On top of a toy quadcopter sits a power button that also glows. It moves in a round bore; heights are from the bore's floor.

- The bore is 16.5 mm across and its rim is 2.8 mm up.
- A guide hole of 2.55 mm runs down the middle to 6.7 mm below the floor.
- The switch's top is 10.9 mm below the floor. It needs 3.5 N, closes at 1.0 mm, bottoms at 1.4 mm, and returns by itself.
- A hard press, or a landing upside down, must go into the floor and not only into the switch.
- Two opposite openings, 4.4 mm wide, pass through the floor out to 7.25 mm from the centre. Outside each, a fixed lug has its underside 5.4 mm below the floor and its inner face 7.3 mm from the centre.
- It goes in from above and must not fall out.
- A white lamp below should light it evenly.

It has to pass light, bend a little on assembly and take knocks, so I mould it in smoky, translucent polycarbonate. The crown is a shallow dome, 1.5 mm high, with a 1.1 mm wall, and the cap is 16.2 mm across, which leaves 0.15 mm a side.

A central stem, 2.2 mm at its tip, reaches the switch through the guide. The skirt ends 1.4 mm above the floor, so it lands just as the switch bottoms and takes the hard presses.

Two hooks, 4 mm wide and 1.1 mm thick, go down through the openings. Their catches reach 7.8 mm out, 0.5 mm under the lugs. Going in past the openings' ends, they bend by 0.55 mm over about 7 mm: 3 x 1.1 x 0.55 / (2 x 7.1²) = 1.8% strain, once. The catches are square, so a pull doesn't cam them off. They sit 0.3 mm below the lugs, so the hooks never hold the switch down.

CAD program (build123d, mm):

```python
"""Light cap. It is the power button: its stem stands on the switch, its skirt lands on the bore's floor, and two hooks keep it in.
It is drawn upright and at rest; the bore's floor is at z = 43.7 (CRATER_Z), not at z = 0."""

import math
from build123d import *

WALL = 1.1
RIB_DRAFT = 0.6
CONE_TOP = 46.5
CAP_D = 16.2
CAP_CROWN = 1.5
CRATER_Z = 43.7
CAP_TRAVEL, CAP_FLOAT = 1.4, 0.3  # down to the bore's floor, and up until the hooks meet the lugs, so that the switch closes and lets go at either end of the tolerances
STEM_D = 2.2
HOOK_R = 7.1
HOOK_T = 1.1
HOOK_W = 4
HOOK_BARB = 0.7
LUG_Z = 38.3
BOARD_T = 0.8
BOARD_Z = 27
BOARD_TOP = BOARD_Z + BOARD_T
SWITCH_H = 5


def tan(degrees):
    return math.tan(math.radians(degrees))


def drafted_box(x0, x1, y0, y1, z0, z1, draft=RIB_DRAFT):
    """A block that has these sizes at z0 and narrows toward z1; it widens if the draft is negative."""
    lean = 2 * abs(z1 - z0) * tan(draft)
    with BuildPart() as part:
        for z, less in ((z0, 0), (z1, lean)):
            with BuildSketch(Plane.XY.offset(z)):
                with Locations(((x0 + x1) / 2, (y0 + y1) / 2)):
                    Rectangle(abs(x1 - x0) - less, abs(y1 - y0) - less)
        loft(ruled=True)
    return part.part


r, foot, skirt = CAP_D / 2, BOARD_TOP + SWITCH_H, CRATER_Z + CAP_TRAVEL
edge, top = CONE_TOP, CONE_TOP + CAP_CROWN
stem, catch, back = STEM_D / 2, LUG_Z - CAP_FLOAT, HOOK_R - HOOK_T
with BuildPart() as hook:
    with BuildSketch(Plane.XZ):
        Polygon((back - 0.1, edge), (back, catch - 1.8), (HOOK_R - 0.1, catch - 1.8), (HOOK_R + HOOK_BARB, catch - 0.25), (HOOK_R + HOOK_BARB, catch), (HOOK_R, catch), (HOOK_R, skirt), (r - 0.5, skirt + 0.5), (r - 0.5, edge), align=None)
    extrude(amount=HOOK_W, both=True)
    add(drafted_box(0, r + 1, -HOOK_W / 2, HOOK_W / 2, top, foot), mode=Mode.INTERSECT)
with BuildPart() as cap:
    with BuildSketch(Plane.XZ):
        with BuildLine():
            ThreePointArc((r - 0.03, edge), (r / 2, top - CAP_CROWN / 4), (0, top))
            Polyline((0, top), (0, foot), (stem - 0.2, foot), (stem, foot + 0.2), (stem + 0.14, top - WALL - 0.7), (1.9, top - WALL - 0.08))  # stem
            ThreePointArc((1.9, top - WALL - 0.08), (r / 2, top - CAP_CROWN / 4 - WALL), (r - WALL - 0.08, edge - WALL + 0.35))
            Polyline((r - WALL - 0.08, edge - WALL + 0.35), (r - WALL - 0.05, skirt), (r, skirt), (r - 0.03, edge))
        make_face()
    revolve(axis=Axis.Z)
    with PolarLocations(0, 2):
        add(hook.part)

result = cap.part
```
